Two long, soft springs carry most of the weight of a lifting head. Each needs a core that keeps it from buckling where it crosses the open gap under the head.

- Spring: 0.7 mm wire, 9 mm outside, 7.6 mm inside, 120 mm free. It works between 49 mm (head down, 8 N) and 64 mm (head up, 6.5 N).
- The spring's lower end stands in a pocket 10 mm across and 48 mm deep. Its upper end bears on the underside of the head's plate.
- The plate's underside is 1 mm above the pocket's mouth when down and 16 mm above it when up.
- The part hangs from that underside, where an M3 screw comes through and reaches 8 mm below it.
- The spring may rub on the part, in a clean room, without grease.
- It must enter the spring blind as the head is lowered.
- 600 a year.

The spring may rub here without grease, so I choose acetal. Ground acetal rod of 7 mm is used as bought, and only its ends are turned. It leaves 0.3 mm a side inside the spring.

The length is 45 mm. With the head down, the tip stays 4 mm off the pocket's floor. With the head up, 29 mm of the guide is still in the pocket, so the spring has a core across the whole 16 mm gap.

The tip tapers to 5 mm over its last 3 mm, which lets it find the spring when nobody can see it. The upper end is square and has an M3 thread 9 mm deep, so the screw's 8 mm doesn't reach the end of the thread before the guide is tight. The spring's load goes straight into the plate, and the thread only holds the guide's own weight.

The part in build123d (millimetres):

```python
"""Spring guide."""

from build123d import *

UP = (0, 0, 1)
DOWN = (0, 0, -1)
PITCH = {2: 0.4, 2.5: 0.45, 3: 0.5, 4: 0.7, 5: 0.8}
SPRING_GUIDE = (7, 45)


def at(point, way=UP, across=None):
    """The place at point whose Z points along way."""
    return Plane(origin=point, x_dir=across, z_dir=way).location


def turned(*steps):
    """Half section of a turned shape, from (diameter, height) corners."""
    return Face(Wire.make_polygon([(d / 2, 0, z) for d, z in steps]))


def sink(points, way, *steps):
    """Cuts a round hole of (diameter, depth) corners at each point, going in along way."""
    floor = [(0, steps[-1][1])] if steps[-1][0] else []
    cutter = Solid.revolve(turned((0, 0), *steps, *floor), 360, Axis.Z)
    add([cutter.moved(at(point, way)) for point in points], mode=Mode.SUBTRACT)


def tap(points, way, m, depth):
    """A blind thread, drilled three pitches deeper."""
    core, deep = m - PITCH[m], depth + 3 * PITCH[m]
    sink(points, way, (m, 0), (m, depth), (core, depth), (core, deep), (0, deep + 0.3 * core))


d, length = SPRING_GUIDE
with BuildPart() as guide:
    revolve(turned((0, -length), (d - 2, -length), (d, 3 - length), (d, 0), (0, 0)), Axis.Z)
    tap([(0, 0, 0)], DOWN, 3, 9)

result = guide.part
```
